Shaft for a 150 W servo motor that turns a robot's forearm through a belt. Positions run from the motor's front face, forward positive.

- Pulley: bore 8 mm, from 13.3 to 21.3, with a key 2 x 2 x 8.
- Front bearing 8 x 16 x 5, from -5 to 0; inner ring 10.6 mm over its land.
- Rotor: bore 12 mm, from -39 to -9, bonded, fitted from the rear.
- Rear bearing 6 x 13 x 5, from -48.5 to -43.5; land 8.2 mm.
- Brake disc: bore 5 mm with a flat 2.12 mm from the axis, from -57.4 to -52.6. It must slide along the shaft.
- Encoder disc: bore 4 mm, from -71 to -66, bonded.
- Peak torque 1.44 N m, with 84 N of belt pull at 18 mm. Up to 6,500 rpm.
- 300 a year.

Everything on this shaft slides on from one end or the other, so the diameters fall away from a single collar. It is turned from C45, 93.5 mm long, and both bearing seats are ground in one holding, because at 6,500 rpm they must share an axis.

The collar is 14 mm across and stops the rotor, which comes from the rear on to an 11.97 mm seat with room for adhesive. In front of it a 10 mm shoulder backs the front bearing, and at the rear a 7.6 mm one backs the other. Both are lower than the inner rings' lands, so they touch nothing else. The seats are 8.006 and 6.006 mm, for a light press.

Behind them follow 4.97 mm with a flat 0.4 mm deep for the brake, and 3.97 mm for the encoder.

The belt's 84 N, 20 mm from the front bearing's middle, gives 34 MPa in the 8 mm section. The key presses with 360 N on about 7 mm² of shaft, or 50 MPa.

The part in CadQuery (millimetres):

```python
"""Long motor shaft."""

import cadquery as cq

SLIP = 0.03  # play of a spigot or a bonded seat
PIN_GRIP = 0.02
ENCODER_L = 9
ENCODER_BORE = 4
SHIELD_LIP = 1.2
SEAT_K5 = 0.006

# The motor has its flange on z = 0 and its shaft toward +z
stack = 30
winding = 3
rotor_bore = 12
# land: diameter over the inner ring
front_bore, front_width, front_land = 8, 5, 10.6  # 688
rear_bore, rear_width, rear_land = 6, 5, 8.2  # 686
shaft = 8
out = 22
key_width, key_length, key_depth = 2, 8, 1.2  # DIN 6885 A
preload_t = 0.2  # a wave washer behind the rear bearing, fitted four thicknesses high
brake_l = 14
brake_bore = 5

stack_top = -front_width - 1 - winding
room_end = stack_top - stack - winding - 1.5
rear_seat = room_end - rear_width - 4 * preload_t
back = rear_seat - SHIELD_LIP
brake_flat = min(brake_bore / 8, (brake_bore - ENCODER_BORE) / 2 - 0.1)
key_z = out - 1 - key_length / 2
tail = back - brake_l + 1
start = tail - ENCODER_L + 1
brake_end = room_end - rear_width - 1

edge = 0.3
encoder_r = (ENCODER_BORE - SLIP) / 2
brake_r = (brake_bore - SLIP) / 2
rear_r = (rear_bore + SEAT_K5) / 2
rotor_r = (rotor_bore - SLIP) / 2
collar_r = (rotor_bore + 2) / 2
front_r = (front_bore + SEAT_K5) / 2
shaft_r = (shaft - SLIP) / 2
# A shoulder that touches the inner ring only
rear_abutment_r = (rear_land - 0.6) / 2
front_abutment_r = (front_land - 0.6) / 2

# The turned piece, with its outer corners chamfered
outline = [
    (0, start),
    (encoder_r - edge, start), (encoder_r, start + edge), (encoder_r, tail),
    (brake_r - edge, tail), (brake_r, tail + edge), (brake_r, brake_end),
    (rear_r - edge, brake_end), (rear_r, brake_end + edge), (rear_r, room_end),
    (rear_abutment_r - edge, room_end), (rear_abutment_r, room_end + edge), (rear_abutment_r, room_end + 3),
    (rotor_r - edge, room_end + 3), (rotor_r, room_end + 3 + edge), (rotor_r, stack_top),
    (collar_r - edge, stack_top), (collar_r, stack_top + edge),
    (collar_r, stack_top + 2 - edge), (collar_r - edge, stack_top + 2),
    (front_abutment_r, stack_top + 2),
    (front_abutment_r, -front_width - edge), (front_abutment_r - edge, -front_width),
    (front_r, -front_width), (front_r, 1),
    (shaft_r, 1), (shaft_r, out - edge), (shaft_r - edge, out),
    (0, out),
]
body = cq.Workplane("XZ").polyline(outline).close().revolve(360, (0, 0, 0), (0, 1, 0))

keyway = (
    cq.Workplane("YZ", origin=(shaft / 2, 0, key_z))
    .slot2D(key_length, key_width - PIN_GRIP, 90)
    .extrude(-key_depth)
)

flat_start, flat_end = tail - 2, back - 1
shaft_flat = (
    cq.Workplane("YZ", origin=(brake_bore / 2 - brake_flat, 0, (flat_start + flat_end) / 2))
    .rect(2 * brake_bore, flat_end - flat_start)
    .extrude(brake_flat + 0.6)
)

result = body.cut(keyway).cut(shaft_flat)
```
